A regulator throttles gas between a steel poppet and a soft seat, which this brief covers.

- The seat lies in a steel pocket 9 mm across and 2.46 mm deep, on a ledge with a 7.2 mm bore. A flat steel face with a 4.5 mm hole closes the pocket flush.
- No gas may pass round the seat's rim. The pocket's depth is held within 0.025 mm.
- The poppet closes from below with a 120° cone; its 2 mm pin passes through the seat. It lifts 0.3 mm and must then open at least 3 mm².
- It closes with 48 N of spring, plus inlet gas at up to 34.5 bar.
- The diaphragm that balances this has about 517 mm² net. Inlet changes may reach the outlet by no more than 4 %.
- Oxygen, -40 to 70 °C; 3,000 a year, plus spares.

Flow wants a large bore and a steady outlet wants a small one. At 4.2 mm, the lifted cone leaves π x 4.07 x 0.26 = 3.3 mm². Inlet gas then acts on 13.9 mm², which is 2.7 % of the diaphragm's area. Both limits are met.

PCTFE is safe in oxygen and harder than PTFE, so it keeps its edge under the poppet.

I make it a plain ring, turned from rod and faced on both sides. It has no top or bottom, so it cannot go in the wrong way up. The thickness is 2.54 mm within 0.025 mm. In the 2.46 mm pocket that gives a nip of 0.08 mm, and at least 0.03 mm at the limits.

The outside is 8.95 mm, so it drops into the pocket by hand. The steel face above supports it to within 0.15 mm of its bore when the gas pushes up.

The model, in CadQuery:

```python
"""Seat."""

import cadquery as cq

SEAT_D = 9
SEAT_T = 2.54
SEAT_BORE = 4.2
SEAT_PLAY = 0.05

outer = SEAT_D - SEAT_PLAY
bore = SEAT_BORE
height = SEAT_T

result = cq.Workplane("XY").circle(outer / 2).circle(bore / 2).extrude(height)
```
